On the underside of a window cleaning robot, an infrared receiver and a lamp look at the pane, so that the user can steer from the far side of the glass. This part closes their opening.

Datum: centre of the opening, heights from the floor's inner face, up into the robot.

- Opening: 14.2 × 8.2 mm with 3.1 mm corner radii, through a floor 2 mm thick.
- The outer face may not stand out of the floor and may lie at most 0.5 mm inside it, so that dirt doesn't collect.
- A circuit board lies at 6.5 mm; the lowest 2 mm of that space are free.
- A boss 4.9 mm across stands on the floor at (−12, −2) mm.
- It must pass infrared and lamp light, but hide the parts behind it.
- Spray and wiping from below; parcel drops.
- Annual quantity: 100,000.

Polycarbonate passes infrared and lamp light when tinted smoke grey, and doesn't crack in a drop as acrylic may. The lens is injection moulded, with both sides polished.

Its body measures 14 × 8 mm, so it drops into the opening with 0.1 mm all round and centres itself. The outer face lies 0.1 mm inside the floor: it can't scrape on anything, and a cloth still wipes it clean.

Inside, a flange 1.2 mm thick reaches 1.8 mm past the body on every side. It gives the glue a closed ring against spray. A push from below pulls on this glue, so its hold in wiping and drops is to be tested. Its edge is 8.8 mm from the centre, clear of the boss, which begins at about 9.5 mm.

A pocket from the inside leaves the window 1.2 mm thick, the same as the flange. Even walls cool without sink marks, which would show and bend the light. The gate is on the flange, out of sight.

The model, in CadQuery:

```python
"""Underside lens.

The origin is in line with the opening's centre, and Z points up into the robot. The floor's inner face, the brief's zero for heights, is at Z = 18.
"""

import cadquery as cq

BASE_Z = 16
WALL = 2
DRAFT = 1
FLOOR_Z = BASE_Z + WALL
LENS_L = 14
LENS_W = 8
LENS_T = 1.2


def lens_plan(grow):
    return cq.Sketch().rect(LENS_L + 2 * grow, LENS_W + 2 * grow).vertices().fillet(3 + grow)


lens = (
    cq.Workplane("XY", origin=(0, 0, BASE_Z + 0.1))
    .placeSketch(lens_plan(0))
    .extrude(WALL - 0.1)
)
flange = cq.Workplane("XY", origin=(0, 0, FLOOR_Z)).placeSketch(lens_plan(1.8)).extrude(LENS_T)
pocket = (
    cq.Workplane("XY", origin=(0, 0, BASE_Z + 0.1 + LENS_T))
    .placeSketch(lens_plan(-LENS_T - 0.05))
    .extrude(WALL - 0.1, taper=-DRAFT)
)

result = lens.union(flange).cut(pocket)
```
